This small pinion links two stages of a servo's gear train and turns at up to 1,300 rpm in grease. Measure downward from its upper end face. Above it, a bronze bush of 3.0 mm bore runs from −0.05 to −3.05, with a blind space to −3.65. It drives a wheel of module 0.4, 38 teeth, shift −0.5, at 9.6 mm centres, whose teeth lie between 0.2 and 2.5; the tooth force at stall is 224 N. A wheel with a 2.5 mm thick hub is pressed on at 2.85 to 5.35 and brings 0.45 N·m. From below, a fixed hardened pin of 1.97 mm diameter reaches up to 2.85, out of a boss whose top is at 5.40. Plan for 2,000 a year.

The two supports differ, so the ends do too. At the top I turn a solid journal, 2.98 × 2.95 mm, because an outside diameter can be ground after hardening while a 2 mm blind bore is hard to grind. At the bottom a 2.0 mm bore, 2.6 mm deep, runs on the pin, with a 1.9 mm drilled run beyond it.

The part is 16MnCr5, turned with bore and journal blank in one chucking, then hobbed. Only the driving teeth and the journal are case-hardened. The lower end stays soft, since pressing the hub on may close the bore and it must be reamed again.

Ten teeth with +0.5 shift match the wheel and give a 3.4 mm root, so 0.7 mm of wall remains round the bore. Over the hub's 2.5 mm the teeth are turned down to 4.5 mm; this toothed stub takes the 0.45 N·m on its flanks and leaves a shoulder for the hub.

The model, in build123d:

```python
"""Second pinion, drawn upside down: z = 0 is the upper end face, z grows downward from it, and the journal lies at negative z."""

from collections import namedtuple
from math import acos, cos, pi, radians, sin, tan
from build123d import *

Gear = namedtuple("Gear", "module teeth shift backlash")
PRESSURE_ANGLE, BACKLASH, TOPPING, TOOTH_CHAMFER = 20, 0.02, 0.1, 0.15  # a pinion's tips are topped by a tenth of the module


def gear_pair(module, few, many, shift, backlash=BACKLASH):
    return Gear(module, few, shift, backlash), Gear(module, many, -shift, backlash)


SECOND_PINION, THIRD_WHEEL = gear_pair(0.4, 10, 38, 0.5)


def tip_r(gear):
    return gear.module * (gear.teeth / 2 + 1 + gear.shift - (TOPPING if gear.shift > 0 else 0))


def root_r(gear):
    return gear.module * (gear.teeth / 2 - 1.25 + gear.shift)


THIRD_FACE = 2.3
FACE_GAP = 0.35
PINION_PROUD = 0.2  # the second pinion stands above the third wheel, whose teeth pass under its bush
HAT_ROOF = 2.5
SECOND_PINION_L = HAT_ROOF + FACE_GAP + THIRD_FACE + PINION_PROUD
SECOND_STUB_D = 4.5
AXLE_D = 2.98
AXLE_CHAMFER = 0.2
TOP_AXLE_L = 2.95
PIN_BORE = 2
END_BORE_L = 2.6
END_DRILL = 1.9
END_DRILL_L = 3.1
FROM_TOP = (Align.CENTER, Align.CENTER, Align.MAX)


def polar(radius, angle):
    return radius * cos(angle), radius * sin(angle)


def tooth_outline(gear, tip, thinner=0.0, room=0.0):
    """Involute teeth up to the radius tip, with rounded roots; one tooth points along +x. room raises the roots and crowns the tips."""
    alpha, pitch = radians(PRESSURE_ANGLE), 2 * pi / gear.teeth
    base = gear.module * gear.teeth / 2 * cos(alpha)
    root = root_r(gear) + room
    foot = root + gear.module / 4
    thickness = gear.module * (pi / 2 + 2 * gear.shift * tan(alpha)) - gear.backlash - thinner

    def half(radius):
        roll = acos(min(base / radius, 1))
        return thickness / (gear.module * gear.teeth) + tan(alpha) - alpha - tan(roll) + roll

    start = max(base, foot)
    radii = [start + (tip - start) * share for share in (0, 0.15, 0.4, 0.7, 1)]
    with BuildSketch() as outline:
        with BuildLine():
            for turn in (n * pitch for n in range(gear.teeth)):
                for side in (-1, 1):
                    Spline([polar(r, turn + side * half(r)) for r in radii])
                    if foot < base:
                        Line(polar(foot, turn + side * half(base)), polar(base, turn + side * half(base)))
                ThreePointArc(polar(tip, turn - half(tip)), polar(tip + room, turn), polar(tip, turn + half(tip)))
                ThreePointArc(polar(foot, turn + half(start)), polar(root, turn + pitch / 2), polar(foot, turn + pitch - half(start)))
        make_face()
    return outline.sketch


def tooth_gaps(gear):
    with BuildSketch() as gaps:
        Circle(tip_r(gear) + 1)
        add(tooth_outline(gear, tip_r(gear) + gear.module / 20), mode=Mode.SUBTRACT)
    return gaps.sketch


def section(points):
    """Half of a round piece's section, from (radius, z) points."""
    with BuildSketch(Plane.XZ) as half:
        with BuildLine():
            Polyline(points, close=True)
        make_face()
    return half.sketch


def pinion_profile(gear, length, stub_d, stub_l):
    """The stub, on which the wheel sits, is at the top."""
    shoulder = length - stub_l
    return [(tip_r(gear) - TOOTH_CHAMFER, 0), (tip_r(gear), TOOTH_CHAMFER), (tip_r(gear), shoulder), (stub_d / 2, shoulder),
            (stub_d / 2, length - TOOTH_CHAMFER), (stub_d / 2 - TOOTH_CHAMFER, length)]


SECOND_PINION_PROFILE = pinion_profile(SECOND_PINION, SECOND_PINION_L, SECOND_STUB_D, HAT_ROOF)


def blank(profile, bore=0.0):
    return section([(bore / 2, profile[0][1]), *profile, (bore / 2, profile[-1][1])])


def pinion_part(gear, profile):
    with BuildPart() as pinion:
        revolve(blank(profile), Axis.Z)
        extrude(tooth_gaps(gear), profile[-1][1], mode=Mode.SUBTRACT)
    return pinion.part


def axle(length, root_fillet=0.0):
    """A pinion's ground journal, going up from z = 0."""
    with BuildPart() as journal:
        with BuildSketch(Plane.XZ):
            Rectangle(AXLE_D / 2, length, align=(Align.MIN, Align.MIN))
            if root_fillet:
                Rectangle(AXLE_D / 2 + root_fillet, root_fillet, align=(Align.MIN, Align.MIN))
                with Locations((AXLE_D / 2 + root_fillet, root_fillet)):
                    Circle(root_fillet, mode=Mode.SUBTRACT)
        revolve(axis=Axis.Z)
        chamfer(journal.edges().group_by(Axis.Z)[-1], AXLE_CHAMFER)
    return journal.part


with BuildPart() as pinion:
    add(pinion_part(SECOND_PINION, SECOND_PINION_PROFILE))
    add(axle(TOP_AXLE_L), rotation=(180, 0, 0))
    with Locations((0, 0, SECOND_PINION_L)):
        Cylinder(PIN_BORE / 2, END_BORE_L, align=FROM_TOP, mode=Mode.SUBTRACT)
        Cylinder(END_DRILL / 2, END_DRILL_L, align=FROM_TOP, mode=Mode.SUBTRACT)

result = pinion.part
```
